Background: this is the outer housing round the mast of a patrol robot, between deck and neck. It keeps weather out and carries a public information screen. Datum: middle of its lower edge, 771 mm above ground; x points to the rear.

Requirements:
- Below, a surround of 444 × 300 mm reaches 5 mm up into it. A separate ledge, bonded into the housing with its underside at z = 12, presses a foam ring onto the surround's rim.
- The mast, 180 × 188 mm, ends at z = 191. M6 threads in its top at x = ±70, y = ±18 hold the housing down.
- Four 18 mm pillars at x = ±70, y = ±46 stand on the mast and carry the head. They must not load the housing.
- The neck's foot, 258 × 130 mm, sits on top. Leads need an 80 mm way.
- At the front: a screen of 256 × 156 mm, VESA 75, with a 28 mm lead boss, to be read standing.
- At the rear: hand access to units whose leads reach x = 157 up to z = 135. A door with a foam gasket, 178 mm high and 284 to 176 mm wide, closes it with four M4 screws.
- IP55; 200 a year.

A tapered shell answers most of this at once: it sheds rain, tilts the screen toward a reader, and leaves a forming tool freely. It is vacuum formed in ABS with a 3 mm wall, which suits 200 a year.

The base is 480 × 336 mm and the height 194 mm, so the 3 mm top rests on the mast. The wall stands about 13 mm clear of the surround's rim; the shell alone leaves this gap open, and the ledge with its foam ring seals it. Front and rear lean 23°. The screen, centred 893 mm above ground, then faces an eye 1.6 m high at 1.7 m distance. At z = 135 the rear wall is still 179 mm from the middle, clear of the leads. The sides lean 18°, which leaves a top of 315 × 210 mm for the neck.

The screen is wider than the front at its upper edge, so it seals only round its VESA holes and a 30 mm lead hole. At the rear, an opening 134 mm high narrows from 225 to 143 mm with the wall. The door laps it by 22 mm all round, which gives its gasket and screws their place. The pillars pass through 19 mm holes without touching.

The model, in CadQuery:

```python
"""Pyramid."""

import math
import cadquery as cq

WALL = 3  # formed ABS shells
CLEAR = {3: 3.4, 4: 4.5, 5: 5.5, 6: 6.6, 8: 9}  # clearance holes, ISO 273 medium
CORNERS = [(1, 1), (-1, 1), (-1, -1), (1, -1)]
PYRAMID = (480, 336, 194, 23, 18, 20, 8)
DOOR_Z, DOOR_H, DOOR_W, DOOR_LAP, DOOR_SCREW_IN = 100, 178, (284, 176), 22, 11
SCREEN_Z = 122
SCREEN_HOLES = (75, 75)
SCREEN_LEAD = 30
PILLAR_X = 70
PILLAR_Y = 46
PILLAR_HOLE = 19
PYRAMID_SCREW_Y = 18
NECK_WAY = 80


def sin(degrees):
    return math.sin(math.radians(degrees))


def cos(degrees):
    return math.cos(math.radians(degrees))


def tan(degrees):
    return math.tan(math.radians(degrees))


def grid(across, along):
    return [(sx * across / 2, sy * along / 2) for sx, sy in CORNERS]


def holes(spots, diameter, depth, plane):
    """Holes square to a plane: that deep to both sides of it."""
    return cq.Workplane(plane).pushPoints(spots).circle(diameter / 2).extrude(depth, both=True)


def frustum(length, width, height, slope_x, slope_y, corner, edge, inset=0, below=0):
    """A drafted block with round corners and top edge; inset moves every face in, below carries it on under z = 0."""

    def prism(view, size, slope):
        flank = [(size / 2 - z * tan(slope) - inset / cos(slope), z) for z in (-below, height - inset)]
        outline = flank + [(-x, z) for x, z in flank[::-1]]
        return cq.Workplane(view).polyline(outline).close().extrude(length + width, both=True)

    return (
        prism("XZ", length, slope_x)
        .intersect(prism("YZ", width, slope_y))
        .edges()
        .filter(lambda e: e.BoundingBox().zlen > 1)
        .fillet(corner - inset)
        .faces(">Z")
        .edges()
        .fillet(edge - inset)
    )


def wall_of(shape, side, z):
    """A plane on the sloping +x (side 1) or -x (side -1) wall of a frustum, looking outward."""
    half, slope = shape[0] / 2, shape[3]
    return cq.Plane(
        origin=(side * (half - z * tan(slope)), 0, z),
        xDir=(0, side, 0),
        normal=(side * cos(slope), 0, sin(slope)),
    )


def shell(shape):
    """A formed cup, open at z = 0."""
    return frustum(*shape).cut(frustum(*shape, WALL, 1))


PILLARS, PYRAMID_SCREWS = grid(2 * PILLAR_X, 2 * PILLAR_Y), grid(2 * PILLAR_X, 2 * PYRAMID_SCREW_Y)
NECK_HOLES = {CLEAR[6]: PYRAMID_SCREWS, PILLAR_HOLE: PILLARS, NECK_WAY: [(0, 0)]}
NECK_PLANE = cq.Plane.XY(origin=(0, 0, PYRAMID[2]))
DOOR_PLANE, SCREEN_PLANE = wall_of(PYRAMID, 1, DOOR_Z), wall_of(PYRAMID, -1, SCREEN_Z)


def door_corners(inset):
    slope = (DOOR_W[0] - DOOR_W[1]) / 2 / DOOR_H
    half = lambda v: sum(DOOR_W) / 4 - slope * v - inset * math.hypot(1, slope)
    return [(sx * half(sy * (DOOR_H / 2 - inset)), sy * (DOOR_H / 2 - inset)) for sx, sy in CORNERS]


def door_outline(inset=0):
    corners = door_corners(inset)
    return cq.Sketch().polygon(corners + corners[:1]).vertices().fillet(10).reset()


DOOR_SCREWS = door_corners(DOOR_SCREW_IN + 2)

pyramid = shell(PYRAMID)
for diameter, spots in NECK_HOLES.items():
    pyramid = pyramid.cut(holes(spots, diameter, 5, NECK_PLANE))

result = (
    pyramid
    .cut(cq.Workplane(DOOR_PLANE).placeSketch(door_outline(DOOR_LAP)).extrude(6, both=True))
    .cut(holes(DOOR_SCREWS, CLEAR[4], 6, DOOR_PLANE))
    .cut(holes(grid(*SCREEN_HOLES), CLEAR[4], 6, SCREEN_PLANE))
    .cut(holes([(0, 0)], SCREEN_LEAD, 6, SCREEN_PLANE))
)
```
